A floor cleaning robot carries its water tanks on a steel shelf above a flat chassis floor. This part holds up the shelf's right edge. Positions are x forward of the drive axle, y right of the centreline, z above the floor plate's top.

- The shelf's underside is at z 200. M6 screws come down through it at x -280, -15 and 190, all at y 217, and must be held here.
- A 5 mm dowel at x 140, y 217 locates the shelf.
- Other M6 screws poke up to 3.4 mm below the shelf at x -165, -130, 20 and 62, y 217.
- Share of load: 400 N downward.
- A driver must reach, from the side, pivot screws with 13 mm heads at x 36, z 30 and x 174, z 7.5.
- Sensor leads cross at x -290, z 89 and at x 180, z 40.
- Battery strap feet lie on the floor plate and reach y 196; the plate itself reaches y 210, and the outer skin starts at y 231.
- Damp surroundings. 300 a year.

The part has to fit between y 196 and 231 and offer a ledge at y 217, so I fold one sheet into an upside-down L: a web from y 197 to 203, and a lip out to 226 whose top is the shelf's seat. It is laser-cut S235, bent once, welded to the floor and powder coated. The weld runs along the web's outer face only, as a bead inside would meet the strap feet 1 mm away.

Strength is no problem. 400 N acting 17 mm from the web's middle, over the 310 mm of web left between the openings, gives under 4 MPa. I use 6 mm because the lip can then be tapped for the M6 shelf screws and needs no nuts. The dowel hole is reamed; the four other screws get 6.6 mm clearance holes. All eight holes lie 3 to 4 mm from the end of the bend, which would pull them oval, so they are drilled after bending.

An arch 180 mm long and 63 mm high, open at the bottom edge, lets the driver in to both pivots and passes the front sensor lead. A window of 80 by 130 mm further back passes the rear one.

The model, in build123d:

```python
"""Right frame. Z starts on the ground, so the floor plate's top is at 165; Y points left, so the part lies at negative Y."""

import math
from build123d import *

SIDES = (1, -1)  # left, right
CLEAR = {3: 3.4, 4: 4.5, 5: 5.5, 6: 6.6, 8: 9}  # clearance holes
AHEAD = (1, 0, 0)
LUG_X = (20, -165)
FLOOR_Z = 155
FLOOR_T = 10
FLOOR_TOP = FLOOR_Z + FLOOR_T
THICK = 6
THICK_BEND = 7.5
FRAME_Y, FRAME_X, FRAME_LIP = 203, (-345, 225), 226
DOWEL_D = 5
SHELF_DOWEL_X = 140
SHELF_Z, SHELF_SCREW_Y, SHELF_SCREW_X = 365, 217, (-280, -15, 190)
WASTE_STRAP_X = -130
CLEAN_STRAP_X = 62


def both(*points):
    """Each point on the left and on the right."""
    return [(x, side * y) for x, y in points for side in SIDES]


def outline(points, plane=Plane.XY):
    """A closed outline through (u, v) or (u, v, corner radius)."""
    corners = []
    for before, p, after in zip([points[-1], *points], points, [*points[1:], points[0]]):
        at = Vector(*p[:2])
        a, b = (Vector(*before[:2]) - at).normalized(), (Vector(*after[:2]) - at).normalized()
        r, half = p[2] if len(p) > 2 else 0, math.radians(a.get_angle(b)) / 2
        corners.append((at + a * (r / math.tan(half)), at + (a + b).normalized() * (r / math.sin(half) - r), at + b * (r / math.tan(half))) if r else (at,))
    with BuildSketch(plane) as sketch:
        with BuildLine():
            for corner, following in zip(corners, [*corners[1:], corners[0]]):
                if len(corner) == 3:
                    ThreePointArc(*corner)
                if (corner[-1] - following[0]).length > 1e-6:
                    Line(corner[-1], following[0])
        make_face()
    return sketch.sketch


def bent(points, t, r, plane):
    """The section of bent sheet: one face runs through the points, the metal lies to its left; r inside, or a point's own."""
    ways = [(Vector(*b[:2]) - Vector(*a[:2])).normalized() for a, b in zip(points, points[1:])]
    near, far = [], []
    for p, a, b in zip(points, [ways[0], *ways], [*ways, ways[-1]]):
        shift = Vector(-a.Y - b.Y, a.X + b.X) * (t / (1 + a.dot(b)))
        turn, inside = a.cross(b).Z, p[2] if len(p) > 2 else r
        radii = (0, 0) if abs(turn) < 1e-9 else (inside + t, inside) if turn > 0 else (inside, inside + t)
        near.append((p[0], p[1], radii[0]))
        far.append((p[0] + shift.X, p[1] + shift.Y, radii[1]))
    return outline(near + far[::-1], plane)


def circles(points, d, plane=Plane.XY):
    with BuildSketch(plane) as sketch:
        with Locations(*points):
            Circle(d / 2)
    return sketch.sketch


def windows(points, w, h, r, plane=Plane.XY):
    with BuildSketch(plane) as sketch:
        with Locations(*points):
            RectangleRounded(w, h, r)
    return sketch.sketch


def pierce(sketch, reach=800):
    extrude(sketch, amount=reach, both=True, mode=Mode.SUBTRACT)


SHELF_DOWELS = both((SHELF_DOWEL_X, SHELF_SCREW_Y))
SHELF_SCREWS, LUG_SCREWS, TANK_SCREWS = (both(*((x, SHELF_SCREW_Y) for x in xs)) for xs in (SHELF_SCREW_X, LUG_X, (WASTE_STRAP_X, CLEAN_STRAP_X)))


def side_frame():
    """A web on the floor with a lip for the shelf; the arch gives a driver its way to the pivot screws."""
    lip = SHELF_Z - THICK
    extrude(bent([(FRAME_Y, FLOOR_TOP), (FRAME_Y, lip), (FRAME_LIP, lip)], THICK, THICK_BEND, Plane.YZ.offset(FRAME_X[0])), amount=FRAME_X[1] - FRAME_X[0], dir=AHEAD)
    pierce(windows([(108, FLOOR_TOP)], 180, 126, 15, Plane.XZ))
    pierce(windows([(-285, 265)], 80, 130, 15, Plane.XZ))
    pierce(circles([p for p in SHELF_SCREWS if p[1] > 0], 6))
    pierce(circles(SHELF_DOWELS[:1], DOWEL_D))
    pierce(circles([p for p in LUG_SCREWS + TANK_SCREWS if p[1] > 0], CLEAR[6]))


with BuildPart() as part:
    side_frame()
    mirror(about=Plane.XZ, mode=Mode.REPLACE)

result = part.part
```
